A lit window in the left breast of a toy robot. Positions are u (left from the robot's middle), v (up from the floor) and h (forward from the torso's seam), in mm.

- Fill the opening with corners (17.8, 238.7), (24.2, 247.8), (37, 249.2), (33, 230.5), (24.6, 225), (22, 232.8) in a 1.6 mm ABS wall.
- Follow the wall's outer face: level at h = 39.8 near the robot's middle, then a plane through (17.4, 238.7, 40.5), (37, 249, 31) and (46, 231, 34). Toward the opening's upper outer corner the chest stands up to 1.4 mm above that plane, as far out as u = 39. Its face is the lower of two planes: one falls from h = 40.5 at u = 20 to 32 at u = 40, the other from h = 39 at v = 238 to 30.5 at v = 251.
- Spread the light of one small lamp at (27.5, 238), on a board whose front face is at h = 25. The lamp itself must not show as a point.
- Stay in front of h = 25.5.
- Behind the wall, clear the screw bosses at (39.6, 253.5) and (32, 224.5), each up to 5.6 mm across.
- A child may press on it with 10 N.
- It is fitted from inside, before the torso is closed.
- 60,000 a year.

The panel has to pass light but hide its source, so I mould it in milky polystyrene, 2.4 mm thick. At the lamp its back is about 9.5 mm in front of the board, which gives the light room to spread.

With its draft, the pane has 0.2 to 0.3 mm of play all round in the opening, and its face lies 0.4 mm below the wall's. That way a small error in height doesn't leave a proud edge.

A flange 1.1 mm thick reaches about 1.3 mm behind the wall, with 0.1 mm between them for cement. It runs only where u is over 23, along some 49 mm of edge. A 10 N push in the middle then loads the bond with 10 / (49 x 1.3) = 0.16 MPa. The inner end has no flange, so a push there, at u = 20, also levers on the bond. The bond's middle is at u = 30.9 and its line has a second moment of 990 mm3, so at u = 23 it bears (10 / 49 + 10 x 10.9 x 7.9 / 990) / 1.3 = 0.83 MPa. A sound solvent joint holds several MPa.

Pane and flange are drawn under chest and breast together, as the wall is. Under the breast's plane alone, the face would lie up to 1.8 mm below the wall's along some 10 mm of edge at the upper outer corner, and the flange up to 1.5 mm behind the wall, too far for cement. Where the chest ends, the pane's corner is about 4 mm thick over a spot less than 2 mm wide. It lies right beside the gate, which packs it best.

The flange ends at u = 38. Its full top outer corner would run 0.1 mm into the screw boss at (39.6, 253.5); cut off there, it clears the boss by 0.3 mm and still reaches 0.9 mm behind the wall.

A small tab on the top outer edge takes the gate, so the scar stays behind the wall. The back stays in front of h = 26 and clears the board.

The model, in FreeCAD:

```python
"""Left chest panel."""

import math
import FreeCAD as App
import Part
from FreeCAD import Vector

WALL = 1.6
DRAFT = 1.5
RIB_DRAFT = 0.6
PLAY = 0.15  # between mouldings that lie against each other
BELOW, ABOVE = -2, 75  # where forms and cutters begin and end along the pull


def rect(u0, v0, u1, v1):
    return [(u0, v0), (u1, v0), (u1, v1), (u0, v1)]


def sides(outline):
    """Each side's first corner and outward normal."""
    ends = list(zip(outline, outline[1:] + outline[:1]))
    turn = math.copysign(1, sum(a[0] * b[1] - a[1] * b[0] for a, b in ends))
    return [(Vector(*a, 0), Vector(turn * (b[1] - a[1]), turn * (a[0] - b[0]), 0).normalize()) for a, b in ends]


def shrunk(outline, by):
    edges = sides(outline)
    corners = []
    for (_, m), (p, n) in zip(edges[-1:] + edges[:-1], edges):
        corner = p - (m + n) * (by / (1 + m.dot(n)))
        corners.append((corner.x, corner.y))
    return corners


def lean(angle):
    return math.tan(math.radians(angle))


def prism(outline, h0=BELOW, h1=ABOVE, draft=0.0):
    """An extrusion from h0, where the outline holds, to h1; with draft it narrows on its way."""
    first = [Vector(*p, h0) for p in outline]
    last = [Vector(*p, h1) for p in shrunk(outline, abs(h1 - h0) * lean(draft))]
    polygons = [first, last] + [[first[k - 1], first[k], last[k], last[k - 1]] for k in range(len(first))]
    faces = [Part.Face(Part.makePolygon(corners + corners[:1])) for corners in polygons]
    return Part.Solid(Part.Shell(faces))


def facet(a, b, c):
    """The upward face through three points (u, v, h), as normal and distance."""
    a, b, c = Vector(*a), Vector(*b), Vector(*c)
    normal = (b - a).cross(c - a).normalize()
    normal = normal * math.copysign(1, normal.z)
    return [(normal, normal.dot(a))]


def along_u(*profile):
    return [f for (u0, h0), (u1, h1) in zip(profile, profile[1:])
            for f in facet((u0, 0, h0), (u1, 0, h1), (u1, 1, h1))]


def along_v(*profile):
    return [f for (v0, h0), (v1, h1) in zip(profile, profile[1:])
            for f in facet((0, v0, h0), (0, v1, h1), (1, v1, h1))]


class Block:
    """A convex outline, extruded with draft up to its roof faces."""

    def __init__(self, outline, *roofs, draft=DRAFT):
        cos, sin = math.cos(math.radians(draft)), math.sin(math.radians(draft))
        walls = [(Vector(n.x * cos, n.y * cos, sin), n.dot(p) * cos) for p, n in sides(outline)]
        self.planes = walls + [f for roof in roofs for f in roof]

    def solid(self, inset=0.0):
        """The body with all its faces moved inward by inset."""
        body = Part.makeBox(100, 100, 80, Vector(-20, 190, BELOW))
        for normal, distance in self.planes:
            outside = Part.makeBox(1800, 1800, 900, Vector(-900, -900, 0))
            outside.Placement = App.Placement(normal * (distance - inset), App.Rotation(Vector(0, 0, 1), normal))
            body = body.cut(outside)
        return body


def lens(forms, outline, low, flange, *tabs):
    """A milky window that fills outline in the forms' wall above height low, with a flange behind the wall from one u to another."""

    def under(inset):
        first, *others = [form.solid(inset) for form in forms]
        return first.multiFuse(others).removeSplitter()

    rim = prism(shrunk(outline, -1.5), low, ABOVE - 30, 1).common(
        prism(rect(flange[0], 0, flange[1], 400), low, ABOVE, 1))
    pane = under(0.4).common(prism(shrunk(outline, PLAY), low, ABOVE - 30, RIB_DRAFT))
    pane = pane.fuse(under(WALL + 0.1).common(rim)).removeSplitter()
    for form in forms:
        pane = pane.cut(form.solid(WALL + 1.2))
    for tab in tabs:
        pane = pane.fuse(tab)
    return pane.removeSplitter()


PANEL = [(17.8, 238.7), (24.2, 247.8), (37, 249.2), (33, 230.5), (24.6, 225), (22, 232.8)]


def pec_roofs():
    return (facet((17.4, 238.7, 40.5), (37, 249, 31), (46, 231, 34)),
            along_v((203, 35), (222, 39.8), (240, 39.8)),
            facet((20, 250, 35.2), (46, 250, 27.5), (46, 261, 18)),
            along_u((39, 39), (48.5, 29)))


def make_left_chest_panel():
    # the chest stands above the breast at the upper outer corner
    chest = Block([(0, 205), (40, 205), (40, 250), (30, 257), (0, 257)],
                  along_v((228, 40.5), (238, 39), (251, 30.5), (257, 20)), along_u((20, 40.5), (40, 32)))
    breast = Block(rect(10, 215, 46, 258), *pec_roofs())
    return lens([chest, breast], PANEL, 26, (23, 38),  # the flange ends short of the upper screw boss
                Part.makeBox(2.6, 1.6, 1.3, Vector(37, 248.4, 26)))  # the tab takes the gate


result = make_left_chest_panel()
Part.show(result)
```
